This lid closes a limit switch box to IP65 and carries a clear dome over a position indicator, on equipment that is hosed down at -10 to 50 °C. From the box's joint face and its shaft's axis, the base's rim spans x = -42.5 to 66.5 and y = ±43 mm and holds a 1.8 mm seal cord in a groove 1.4 mm deep, with M5 threads outside the cord at x = -36 and 59, y = ±37.5 mm; switch screws stand 9 mm above the joint, up to 36 mm from the axis. A 9.95 mm shaft turns through the lid with a 1.5 mm O-ring in a 7.6 mm groove, 13 mm up, and the dome sits 17 mm up on a 1.8 mm O-ring of 60 mm mean diameter, with M4 screws at (±26.5, ±26.5) mm and a mask whose two tabs, 6 mm wide and 1.3 mm deep at y = ±27 mm, must not turn; the lid lifts straight off for wiring, and 6,000 are made a year.

Three seals meet in this lid: the joint, the shaft and the dome. Die-cast A380 forms the curved shell with its lugs and bosses in one shot, which 6,000 a year can justify, and the screw holes and the shaft's bore are then machined.

The flat underside squeezes the joint's cord by 0.4 mm, or 22%. The cover screws pass through lugs outside the cord, so their holes need no seal. From the rim the roof slopes up to a round crown 3 mm thick, which leaves room for the switch screws beneath.

The shaft runs in a 10.1 mm bore, 7 mm long, that squeezes its O-ring by 17%. With this second barrier, a cracked dome doesn't let water into the switches. A cone at the bore's lower end guides the ring in when the lid goes back on.

The crown has a groove 1.4 mm deep for the dome's O-ring. The M4 threads lie outside that ring, so they are blind; drilled through, they would leak into the box. Two slots, 6.2 mm wide, keep the mask from turning.

CAD program (CadQuery, mm):

```python
"""Box cover. The origin lies on the shaft's axis at the underside of the box's base, 32 mm below the joint face."""

from math import atan2, degrees, radians, sqrt, tan
import cadquery as cq

X, Y, Z = cq.Vector(1, 0, 0), cq.Vector(0, 1, 0), cq.Vector(0, 0, 1)
SIDES = (1, -1)


class Holes:
    def __init__(self, at, d, depth, pitch=0, end="point"):  # end: point (carbide drill) or through
        self.at, self.d, self.depth, self.pitch, self.end = at, d, depth, pitch, end


def corners(a, b):
    return [(a, b), (-a, b), (-a, -b), (a, -b)]


DRILL_POINT = 140
BOX_SIDES = [((66.5, 0), -X, 250), ((10, 43), -Y, 185), ((-42.5, 0), X, 120), ((10, -43), Y, 185)]  # crest, way inward, radius
BOX_CORNER = 16
RIM_W = 5
BOX_DRAFT = 2
SPLIT = 32
EAVES = 37
COVER_TOP = 49
POST_D = 11.5
COVER_SCREWS = [(x, s * 37.5) for x in (-36, 59) for s in SIDES]
COVER_LUG_T = 4.5
BOX_GROOVE_W = 2.2
BOX_GROOVE_DEPTH = 1.4
CROWN_R, CROWN_T, COVER_BOSS_Z = 33, 3, 41
DOME_SCREWS = corners(26.5, 26.5)
DOME_SEAL_R = 30
MASK_R = 27.5
MASK_WALL = 1.2
MASK_TAB = (6, 1.5)
SHAFT_D = 10
COVER_HOLES = Holes([(x, y, SPLIT + COVER_LUG_T) for x, y in COVER_SCREWS], 5.5, COVER_LUG_T, end="through")
COVER_BORE = Holes([(0, 0, COVER_TOP)], SHAFT_D + 0.1, COVER_TOP - COVER_BOSS_Z, end="through")
DOME_THREADS = Holes([(x, y, COVER_TOP) for x, y in DOME_SCREWS], 4, 6.5, 0.7)


def level(z, x=0, y=0):
    return cq.Workplane("XY", origin=(x, y, z))


def boss(at, d, height, draft):
    """A round boss or pocket that narrows away from its base."""
    top_r = d / 2 - abs(height) * tan(radians(draft))
    way = Z if height > 0 else -Z
    return cq.Workplane(obj=cq.Solid.makeCone(d / 2, top_r, abs(height), cq.Vector(*at), way))


def tap_drill(holes):
    """Diameter and depth of the drilled hole."""
    return round((holes.d - holes.pitch) * 20) / 20, holes.depth + (holes.end != "through") * 1.6 * holes.pitch


def drilled(body, *tables):
    for holes in tables:
        d, depth = tap_drill(holes)
        wall = [(holes.d / 2, 0), (holes.d / 2, -holes.depth)]
        if depth > holes.depth:
            wall += [(d / 2, -holes.depth), (d / 2, -depth)]
        point = d / 2 * tan(radians(90 - DRILL_POINT / 2)) if holes.end == "point" else 0
        drill = (
            cq.Workplane("XZ")
            .polyline([(0, 0), *wall, (0, -depth - point)])
            .close()
            .revolve(360, (0, 0, 0), (0, 1, 0))
        )
        for at in holes.at:
            body = body.cut(drill.translate(at))
    return body


def box_arcs():
    """Centre, radius and end directions of the arcs around the box, anticlockwise."""
    sides = [(cq.Vector(*crest) + inward * r, r) for crest, inward, r in BOX_SIDES]
    following = sides[1:] + sides[:1]
    rounds = []
    for (c1, r1), (c2, r2) in zip(sides, following):
        a, b = r1 - BOX_CORNER, r2 - BOX_CORNER
        span = (c2 - c1).Length
        way = (c2 - c1).normalized()
        along = (a**2 - b**2 + span**2) / (2 * span)
        centre = c1 + way * along + Z.cross(way) * sqrt(a**2 - along**2)
        rounds.append((centre, BOX_CORNER, (centre - c1).normalized(), (centre - c2).normalized()))
    arcs = []
    for i, corner in enumerate(rounds):
        centre, r = following[i]
        arcs += [corner, (centre, r, corner[3], rounds[(i + 1) % len(rounds)][2])]
    return arcs


def ring(z, arcs):
    """A closed outline of arcs at one height."""
    centre, r, start, _ = arcs[0]
    first = centre + start * r
    outline = level(z).moveTo(first.x, first.y)
    for centre, r, start, end in arcs:
        middle = centre + (start + end).normalized() * r
        last = centre + end * r
        outline = outline.threePointArc((middle.x, middle.y), (last.x, last.y))
    return outline.close()


def box_plan(z, inset=0):
    return ring(z, [(centre, r - inset, start, end) for centre, r, start, end in box_arcs()])


def box_tier(inset, z0, z1, draft=BOX_DRAFT):
    """The box's outline, narrowing from one height to another."""
    return box_plan(z0, inset).extrude(z1 - z0, taper=draft)


def roof(inset, z0, r, z1):
    """A smooth slope from the box's outline up to a circle."""
    eaves = box_plan(z0, inset)
    crown = ring(z1, [(cq.Vector(0, 0, 0), r, start, end) for _, _, start, end in box_arcs()])
    return cq.Workplane(obj=cq.Solid.makeLoft([eaves.val(), crown.val()], True))


def corner_lug(x, y, height, web):
    """A screw boss and its web, from the joint up."""
    arm = (
        cq.Workplane("XY")
        .center(POST_D / 2, 0)
        .rect(POST_D, 7)
        .extrude(web, taper=BOX_DRAFT)
        .rotate((0, 0, 0), (0, 0, 1), degrees(atan2(-y, -x)))
        .translate((x, y, SPLIT))
    )
    return boss((x, y, SPLIT), POST_D + 0.5, height, 1.5).faces(">Z").edges().fillet(0.6).union(arm)


def mask_tabs(play=0):
    return (
        level(COVER_TOP)
        .circle(MASK_R - 0.1 + play)
        .circle(MASK_R - MASK_WALL - play)
        .extrude(-MASK_TAB[1])
        .intersect(level(COVER_TOP).rect(MASK_TAB[0] + play, 3 * MASK_R).extrude(-MASK_TAB[1]))
    )


def cover_casting():
    part = box_tier(0, SPLIT, EAVES).faces(">Z").edges().fillet(0.5)
    part = part.union(roof(0.8, EAVES, CROWN_R, COVER_TOP))
    for x, y in COVER_SCREWS:
        part = part.union(corner_lug(x, y, COVER_LUG_T, COVER_LUG_T - 0.7))
        part = part.cut(boss((x, y, SPLIT + COVER_LUG_T), POST_D - 1, COVER_TOP - SPLIT, -5))
    for x, y in DOME_SCREWS:
        part = part.union(boss((x, y, EAVES + 1), POST_D, COVER_TOP - EAVES - 1, BOX_DRAFT))
    part = part.cut(box_tier(RIM_W - 0.5, SPLIT, EAVES - 1, 3))
    part = part.cut(roof(RIM_W, EAVES - 1, CROWN_R - 1, COVER_TOP - CROWN_T))
    for x, y in DOME_SCREWS:
        part = part.union(boss((x, y, COVER_TOP), 8.5, -DOME_THREADS.depth - 3, 3))
    part = part.union(boss((0, 0, COVER_TOP), SHAFT_D + 6, COVER_BOSS_Z - COVER_TOP, 3))
    under = COVER_TOP - CROWN_T
    part = part.edges(
        cq.selectors.BoxSelector((-SHAFT_D, -SHAFT_D, under - 0.1), (SHAFT_D, SHAFT_D, under + 0.1), boundingbox=True)
    ).fillet(1.5)
    part = part.cut(boss((0, 0, COVER_BOSS_Z), COVER_BORE.d + 1.2, 1.2, 30))  # lead-in for the shaft's seal
    groove = (
        level(COVER_TOP)
        .circle(DOME_SEAL_R + BOX_GROOVE_W / 2)
        .circle(DOME_SEAL_R - BOX_GROOVE_W / 2)
        .extrude(-BOX_GROOVE_DEPTH)
    )
    return part.cut(groove).cut(mask_tabs(0.2))


result = drilled(cover_casting(), COVER_HOLES, COVER_BORE, DOME_THREADS)
```
